A status lamp shines through the front of a drone's power pack. The part fills the opening there and must glow evenly, so that the colour can be read from the side as well.

- Opening: an oval of 38.3 x 23.3 mm in a plastic wall 1.8 mm thick and slightly curved. Its long axis leans 15° from upright, with the top outward.
- The outside must be flush with the wall.
- It is fitted from inside and must not fall out or be pushed through.
- Lamp: a 5 mm LED, 8.6 mm long with a 5.8 mm collar, on the opening's middle and square to the wall. The part holds it.
- Rain and sun outside, -5 to 40 °C.
- 100 a year.

Clear plastic would show the LED as a bright dot. Sintered nylon, left undyed, is milky and scatters the light, and at 100 a year it needs no mould. Bare, it would yellow in the sun and take up dirt, which falsifies the lamp's colour, so its outer face gets a clear UV-blocking lacquer, in two thin coats that also close the pores. The flange is masked, as the glue needs bare nylon.

The pane is 38 x 23 mm, which leaves 0.15 mm all round in the opening. Its face is taken from the wall's own curve, so it lies flush. Behind the wall a flange stands out 2.5 mm all round. It stops the pane from being pushed out and gives the glue a surface of its own.

A hollow hood with walls of about 1.5 mm grows from the back of the pane and narrows to a round socket, 8 mm outside and 5.1 mm in the bore. Loose powder from the sintering is blown out through that bore. The LED slides in until its collar meets the socket's end, and a drop of glue holds it there. Its tip stands free in the hood, 25 mm behind the outer face, and the light crosses the hollow and passes through 3.8 mm of nylon. The hood reaches 33 mm into the pack, and clears the front ring of the pack's frame by about 3 mm.

The hood is there for the even glow. The pane's ends lie 19 mm from its middle, and with the socket directly on the pane, from a lamp 6 mm deep, they would get only about 3% of the middle's light, even on a clear path and from an LED that shines alike in all directions. With the tip 25 mm deep, the ends lie 37° off the LED's axis. Many 5 mm LEDs throw a beam of only about 30° and would leave them dark, so the LED must be one with a 120° beam. From that the ends get about 40% of the middle's light directly, and more from the hood's white inside. Light one piece before the rest are made.

The part in CadQuery (millimetres):

```python
"""Left lamp window, placed as in the drone: x to the right, z up from the ground, the pack's front toward -y.

The opening's middle is at x = -133, z = 565. The tub is the pack's lower shell, the lid its upper one.
The outer face gets a clear UV-blocking lacquer; the flange stays bare for the glue.
"""

import math
import cadquery as cq

BOND = 0.1  # glue line
PACK_FLOOR = 490
SHELL = 1.8
SHELL_DRAFT = 2.7
LOBE = 8
PACK_ROWS = [(0, -192, 748, 14, 16, 0, -158, 22), (55, -191, 736, 14, 16, 42, -158, 24), (105, -189, 708, 16, 20, 78, -153, 30), (150, -183, 689, 24, 32, 94, -140, 38),
             (195, -166, 683, 36, 46, 99, -118, 46), (235, -136, 681, 46, 58, 100, -90, 54), (266, -95, 680, 52, 66, 100, -58, 58), (287, -40, 679, 55, 70, 100, -18, 60),
             (295, 25, 678, 56, 70, 100, 26, 60), (290, 92, 677, 56, 70, 100, 72, 60), (272, 156, 674, 58, 74, 100, 118, 58), (240, 215, 670, 64, 86, 99, 160, 55),
             (195, 265, 665, 74, 104, 92, 194, 52), (140, 301, 660, 84, 122, 72, 215, 48), (72, 326, 656, 90, 132, 38, 224, 45), (0, 334, 655, 92, 135, 0, 226, 45)]
WINDOW_AT, WINDOW, WINDOW_LEAN = (133, 565), (38, 23), 15
LED_TIP, LED_LENGTH = 25, 8.6  # the tip stands so far behind the outer face that its light reaches the pane's ends
HOOD_TOP = LED_TIP + LED_LENGTH - SHELL - 1.6  # the hood is rooted in the flange
HOOD = [(4.5, 12, 9), (HOOD_TOP, WINDOW[0] + 3.6, WINDOW[1] + 3.6)]  # height over the LED's foot, length, width
HOOD_HOLLOW = [(6, 10, 7), (HOOD_TOP, *WINDOW)]


def sin(a):
    return math.sin(math.radians(a))


def cos(a):
    return math.cos(math.radians(a))


def tan(a):
    return math.tan(math.radians(a))


def loop(points):
    """A smooth closed curve through points."""
    return cq.Edge.makeSpline(points, periodic=True, parameters=list(range(len(points) + 1)))


def pin(place, d, start, end):
    """A round along the z of a place."""
    return cq.Workplane(place).workplane(offset=start).circle(d / 2).extrude(end - start)


PACK_RING = PACK_ROWS + [(-x, y, z, a, b, -u, v, w) for x, y, z, a, b, u, v, w in PACK_ROWS[-2:0:-1]]


def ease(value, start, end):
    t = min(max((value - start) / (end - start), 0), 1)
    return t * t * (3 - 2 * t)


def inward(k):
    before, after = PACK_RING[k - 1], PACK_RING[(k + 1) % len(PACK_RING)]
    return cq.Vector(before[1] - after[1], after[0] - before[0], 0).normalized()


def tub_point(k, s):
    """The tub's skin under seam point k: s runs down the wall (0 to 1) and round the corner (to 2)."""
    x, y, z, wide, high, *_ = PACK_RING[k]
    seam = cq.Vector(x, y, z)
    foot = seam + inward(k) * (wide + (z - PACK_FLOOR - high) * tan(SHELL_DRAFT))
    floor = PACK_FLOOR - LOBE * ease(abs(foot.x), 100, 165) * ease(foot.y, -175, -105) * ease(foot.y, 235, 170)
    foot = cq.Vector(foot.x, foot.y, floor)
    turn = SHELL_DRAFT * high / wide
    turn += (90 - turn) * max(s - 1, 0)
    corner = foot - inward(k) * (wide * cos(turn)) + cq.Vector(0, 0, high * (1 - sin(turn)))
    return seam + (corner - seam) * min(s, 1)


def shell_points(s, inset):
    """One ring of the tub's skin, moved into the pack by inset."""
    count, ring = len(PACK_RING), []
    for k in range(count):
        down = tub_point(k, s + 0.01) - tub_point(k, max(s - 0.01, 0))
        along = tub_point((k + 1) % count, s) - tub_point(k - 1, s)
        ring.append(tub_point(k, s) + along.cross(down).normalized() * inset)
    return ring


def wall_rims(inset):
    """The upper and the lower rim of the tub's wall, moved into the pack by inset."""
    return loop(shell_points(0, inset)), loop(shell_points(1, inset))


def wall_y(rims, x, z):
    """The y of the wall's right front at x and z, on the straight line between the rims that passes there."""
    start, end = 1.0, 5.0  # seam points on either side of the window
    for _ in range(45):
        middle = (start + end) / 2
        upper, lower = (rim.positionAt(middle, mode="parameter") for rim in rims)
        p = upper + (lower - upper) * ((upper.z - z) / (upper.z - lower.z))
        if p.x < x:
            start = middle
        else:
            end = middle
    return p.y


def tub_inside(inset):
    """The room behind the tub's wall around the window, from inset on."""
    rims = wall_rims(inset)
    across = [float(x) for x in range(108, 159, 5)]
    sections = [
        cq.Workplane("XY", origin=(0, 0, z))
        .spline([(x, wall_y(rims, x, z)) for x in across], parameters=across)
        .lineTo(across[-1], -120)
        .lineTo(across[0], -120)
        .close()
        .val()
        for z in range(535, 596, 15)
    ]
    return cq.Workplane(obj=cq.Solid.makeLoft(sections))


def window_layer(more, outer, inner):
    """The window's shape, larger by more all round, between two insets of the tub's wall."""
    return (
        cq.Workplane("XZ", origin=(0, -230, 0))
        .center(*WINDOW_AT)
        .slot2D(WINDOW[0] + 2 * more, WINDOW[1] + 2 * more, 90 - WINDOW_LEAN)
        .extrude(-90)
        .intersect(tub_inside(outer))
        .cut(tub_inside(inner))
    )


def lamp_place():
    """The LED's foot, turned upright like the pane, with z out of the pack."""
    x, z = WINDOW_AT
    rims = wall_rims(0)
    spot = cq.Vector(x, wall_y(rims, x, z), z)
    step = 0.1
    out = cq.Vector(
        (wall_y(rims, x + step, z) - wall_y(rims, x - step, z)) / (2 * step),
        -1,
        (wall_y(rims, x, z + step) - wall_y(rims, x, z - step)) / (2 * step),
    ).normalized()
    return cq.Plane(spot - out * (LED_TIP + LED_LENGTH), cq.Vector(0, 0, 1).cross(out), out)


def hood_loft(foot, sections):
    (low, *small), (high, *large) = sections
    return (
        cq.Workplane(foot)
        .workplane(offset=low)
        .slot2D(*small, 90 - WINDOW_LEAN)
        .workplane(offset=high - low)
        .slot2D(*large, 90 - WINDOW_LEAN)
        .loft()
    )


def make_right_lamp_window():
    """A pane flush with the tub, with a flange behind it and a hollow hood that ends in a socket for its lamp."""
    foot = lamp_place()
    hood = hood_loft(foot, HOOD).cut(hood_loft(foot, HOOD_HOLLOW))
    back = window_layer(2.5, SHELL + BOND, SHELL + 2)
    return (
        window_layer(0, 0, SHELL + 1)
        .union(back)
        .union(hood)
        .union(pin(foot, 8, 1, 5))
        .cut(pin(foot, 5.1, 0, 9))
    )


result = make_right_lamp_window().mirror("YZ")
```
